Design the block that heats and cools a 384-well plate from below. Datum: centre of its underside.

- The plate has 24 x 16 conical wells at 4.5 mm pitch, 13° included angle. Their tips are 1.97 mm across and sit 8.5 mm above the datum. The plate's skirt is 122 x 79.7 mm inside, and its web lies 16.5 mm up.
- Four Peltier modules, 20 x 74 mm, press on the underside at x = ±18 and ±45. Together they move 340 W.
- M3 screws from below at (±31.5, ±22.5) pull with 700 N each and reach 4.8 mm in.
- A frame surrounds the block: window 110.6 x 74.6 mm, underside 2.2 mm above the datum, side walls 81.4 mm apart below it. A soft seal under the frame should end up 1 mm thick.
- Range 4 to 100 °C, at 1.5 °C/s or more between 60 and 95 °C.
- Wiped with 70% ethanol.
- 400 a year.

The ramp sets the mass. 340 W at 1.5 °C/s allows 227 J/K for everything heated. A block with sockets alone would be about 101.3 cm³ x 2.43 = 246 J/K, too much even in aluminium. Ten 5.5 mm bores through its width bring it to 83.6 cm³ and 203 J/K. What the plate and samples add is to be tested.

The bores run between well columns and pass about 1 mm from the sockets. Webs of 3.5 mm between them carry the clamping load down to the modules. I leave out the two bores at x = ±31.5, where the screws go. The M3 threads stand midway between four sockets.

The sockets taper from 3.12 to 1.92 mm over 5.2 mm. That follows the wells' cone, so that the wells sit on the walls, and is 0.2 mm deeper than they reach. Sockets of 3.35 to 2.15 mm would leave about 0.1 mm of air a side: the wells would have to sink 1 mm to touch the walls, but land on their tips after 0.2 mm. All 384 gaps together would pass about 4 W/K, and at 1.5 °C/s every 10 J/K of plate and samples would then lag the block by nearly 4 °C. The closer fit costs 1.9 cm³ and 5 J/K, which the 203 J/K include.

The 110 x 74 mm body clears the frame by 0.3 mm. A 1.2 mm flange, 118 x 81 mm, carries the seal. The block is milled, its sockets drilled and finished with a flat-ended taper cutter, then anodised.

The part in FreeCAD (millimetres):

```python
"""Well block."""

import FreeCAD as App
import Part
from FreeCAD import Vector


def grid(xs, ys):
    return [(x, y) for x in xs for y in ys]


def corners(w, h, at=(0, 0)):
    return grid((at[0] - w / 2, at[0] + w / 2), (at[1] - h / 2, at[1] + h / 2))


def row(count, pitch, middle=0):
    return [middle + (i - (count - 1) / 2) * pitch for i in range(count)]


COLUMNS, ROWS, PITCH = 24, 16, 4.5
WELLS = grid(row(COLUMNS, PITCH), row(ROWS, PITCH))
MOUTH, WELL_FLOOR, WELL_DEPTH = 3.12, 1.92, 5.2  # the wells sit on the walls, their tips 0.2 clear of the floor
LIGHTENING_D, LIGHTENING_Z = 5.5, 4.7
BOSS, BLOCK_FLANGE, BLOCK_H, FLANGE_T = (110, 74), (118, 81), 13.5, 1.2
FIN_PITCH = 10.5
THREAD = {3: 0.5, 4: 0.7, 5: 0.8, 6: 1, 8: 1.25, 10: 1.5, 12: 1}
STACK_HOLES = corners(6 * FIN_PITCH, 10 * PITCH)
LIGHTENING = [(x, LIGHTENING_Z) for x in row(COLUMNS // 2, 2 * PITCH) if abs(x) != STACK_HOLES[-1][0]]
Y, Z = Vector(0, 1, 0), Vector(0, 0, 1)


def pad(size, z0, z1, r):
    """A rectangle with corner radius r, extruded from z0 to z1."""
    w, h = size
    box = Part.makeBox(w, h, z1 - z0, Vector(-w / 2, -h / 2, z0))
    upright = [e for e in box.Edges if e.BoundBox.ZLength > (z1 - z0) / 2]
    return box.makeFillet(r, upright)


def drill(places, way, d, depth):
    """Cylinders to cut, running from the places along way."""
    return [Part.makeCylinder(d / 2, depth, place, way) for place in places]


def tap(places, way, d, depth):
    """Blind threads, their core holes three pitches deeper."""
    return (drill(places, way, d, depth)
            + drill(places, way, round(d - THREAD[d], 1), depth + 3 * THREAD[d]))


block = pad(BLOCK_FLANGE, 0, FLANGE_T, 3).fuse(pad(BOSS, FLANGE_T, BLOCK_H, 3)).removeSplitter()
block = block.cut(tap([Vector(x, y, 0) for x, y in STACK_HOLES], Z, 3, 6))

# ANSI/SLAS 4, 384 wells
block = block.cut([
    Part.makeCone(WELL_FLOOR / 2, MOUTH / 2, WELL_DEPTH, Vector(x, y, BLOCK_H - WELL_DEPTH), Z)
    for x, y in WELLS
])

# bores under the sockets cut the mass to be heated
block = block.cut(drill([Vector(x, -BOSS[1] / 2, z) for x, z in LIGHTENING], Y, LIGHTENING_D, BOSS[1]))

result = block
Part.show(result)
```
